This is the first reduction gear of a walking toy, between motor and second gear. Heights are from the thrust face that it stands on.
- It turns on a fixed steel pin, 1.5 mm; a cover limits it at 4.4.
- Input: 8-tooth pinion, module 0.4, 20°, shift +0.4, at 0.1 to 4.2 high, 7.6 mm away at -15°, with a tooth gap facing this gear. Ratio 3.75:1.
- Output: 32-tooth wheel, same module, shift -0.4, at 0.6 to 2.2 high, 8.0 mm away at 180°, with a tooth facing this gear. Ratio 4:1.
- It passes on 2.3 mN m at 1,760 rpm, and up to 3 when a leg is held; greased.
- Yearly need: 100,000.

Both ratios are met by one compound moulding: a 30-tooth wheel over an 8-tooth pinion. The wheel is 12.5 mm across and would hit the output wheel, so it sits above it at 2.6 to 4.2, and the pinion fills the height below.

The pinion's teeth are shifted out by 0.4 and the wheel's in by as much, to suit their mates at standard centres. The pinion takes the higher load, 3 / 1.6 = 1.9 N on a tooth, which is little for nylon. PA6 is chosen because it fills such fine teeth when moulded.

The bore is 1.62 mm, which gives 0.12 mm of play on the steel pin. A raised ring, 5 mm across and 0.1 mm high, meets the cover, so the teeth don't rub on it. The two rows are turned so that each meets its mate tooth to gap.

The part in FreeCAD (millimetres):

```python
"""First gear, about its pin's axis; the thrust face that it stands on is at z = 4.1, so the brief's heights are z - 4.1."""

import FreeCAD as App
import Part
from FreeCAD import Vector
from math import acos, cos, degrees, pi, radians, sin, tan

MODULE, SHIFT, BACKLASH = 0.4, 0.4, 0.03
PINION, WHEELS = 8, (30, 32, 33)
PIN_D, BORE_PLAY = 1.5, 0.12  # the gears' steel pins; play of each bore that runs on steel
MOTOR_ANGLE = -15
FIRST_Z = (4.2, 6.7, 8.3)


def polar(radius, angle, z):
    return Vector(radius * cos(radians(angle)), radius * sin(radians(angle)), z)


def tip_radius(teeth):
    return MODULE * (teeth / 2 + (SHIFT + 0.9 if teeth == PINION else 1 - SHIFT))


def toothed(teeth, z0, z1, phase=0.0):
    """Involute teeth of 20 degrees; the pinions are shifted out and the wheels in. One tooth points along phase."""
    shift, pressure = SHIFT if teeth == PINION else -SHIFT, radians(20)
    pitch, tip = MODULE * teeth / 2, tip_radius(teeth)
    base, root = pitch * cos(pressure), pitch + MODULE * (shift - 1.25)
    thick = MODULE * (pi / 2 + 2 * shift * tan(pressure)) - BACKLASH
    half = lambda r: degrees(thick / 2 / pitch + tan(pressure) - pressure - tan(acos(base / r)) + acos(base / r))
    flank = [base, (2 * base + tip) / 3, tip]
    edges = []
    for k in range(teeth):
        at = phase + 360 * k / teeth
        rise = [polar(r, at - half(r), z0) for r in flank]
        fall = [polar(r, at + half(r), z0) for r in reversed(flank)]
        root_start = polar(root, at - half(base), z0)
        root_end = polar(root, at + half(base), z0)
        root_next = polar(root, at + 360 / teeth - half(base), z0)
        edges += [
            Part.LineSegment(root_start, rise[0]).toShape(),
            Part.Arc(*rise).toShape(),
            Part.LineSegment(rise[-1], fall[0]).toShape(),
            Part.Arc(*fall).toShape(),
            Part.LineSegment(fall[-1], root_end).toShape(),
            Part.LineSegment(root_end, root_next).toShape(),
        ]
    return Part.Face(Part.Wire(edges)).extrude(Vector(0, 0, z1 - z0))


teeth = WHEELS[0]
heights = FIRST_Z
phase = MOTOR_ANGLE

gear = toothed(teeth, *heights[1:], phase)
gear = gear.fuse(toothed(PINION, *heights[:2], 180 / PINION))
gear = gear.fuse(Part.makeCylinder((PIN_D + 3.5) / 2, 0.1, Vector(0, 0, heights[2])))  # thrust face
gear = gear.removeSplitter()
bore = Part.makeCylinder((PIN_D + BORE_PLAY) / 2, heights[2] + 1 - heights[0], Vector(0, 0, heights[0]))
gear = gear.cut(bore).removeSplitter()

result = gear
Part.show(result)
```
